Three of these hold a ring-shaped heating element at the back of a chromatograph's oven, 2,400 a year. The element has three turns of 7 mm tube with a mean diameter of 210 mm; their centrelines lie 18, 30 and 42 mm in front of the oven's rear wall, which is 0.8 mm stainless sheet. It weighs 480 g and is put in from the front. Inside it, on the same axis, an impeller sweeps a circle of 192 mm diameter. The air reaches 450 °C, and the tube, which gives off 2000 W at 4.6 W/cm², is hotter.

The load is small. The ring stands upright and has play, so one fork may carry all 480 g, but that bends even the narrow prong with only about 25 MPa. Heat and the narrow gap to the impeller therefore decide the shape. I use a fork of 1 mm stainless 304, laser cut and bent once. It needs no fastener that could seize: its foot, 14.5 x 19.5 mm, is spot welded to the wall.

The slot is 8.6 mm wide, which leaves the cold tube 0.3 mm on its inner side and 1.3 mm on its outer side. With 0.3 mm on the outer side too, the play would be gone once the tube is 170 K hotter than the wall, and at full power I reckon with 300 K, at which the ring outgrows the forks by about 0.5 mm and would jam against the outer prongs. At that heat the slot still leaves about 0.8 mm there. It is open to the front, so all three turns slide in together. It ends 13.9 mm from the wall, just below the deepest turn, and the prongs reach 48 mm, past the front turn's outer edge at 45.5 mm.

The inner prong is only 3.7 mm wide. Its edge then lies at 97.5 mm radius, 1.5 mm outside the impeller's circle. The outer prong has room: beside the wide slot it is still 7.2 mm wide.

The part in CadQuery (millimetres):

```python
"""Heater support. A fork for the heater's turns, spot welded to the liner"""

import cadquery as cq

LINER_DEEP = 240
HEATER_R, HEATER_D, HEATER_Y = 105, 7, (198, 210, 222)
RING_GROWTH = 1  # widens the slot outward, as the hot ring outgrows the forks

top = LINER_DEEP - HEATER_Y[0] + 6

# Sheet of thickness 1, bent about X with an inside radius of 1
support = (
    cq.Workplane("YZ", origin=(HEATER_R - 7.5, 0, 0))
    .moveTo(-14, 0)
    .lineTo(-1.5, 0)
    .tangentArcPoint((0.5, 2), relative=False)
    .lineTo(0.5, top)
    .lineTo(-0.5, top)
    .lineTo(-0.5, 2)
    .tangentArcPoint((-1.5, 1), relative=False)
    .lineTo(-14, 1)
    .close()
    .extrude(7.5 + 12)
)

slot = (
    cq.Workplane("XZ", origin=(HEATER_R + RING_GROWTH / 2, 0, LINER_DEEP - HEATER_Y[-1] + 19.7))
    .slot2D(40 + HEATER_D + 0.6, HEATER_D + 0.6 + RING_GROWTH, 90)
    .extrude(2, both=True)
)

result = support.cut(slot)
```
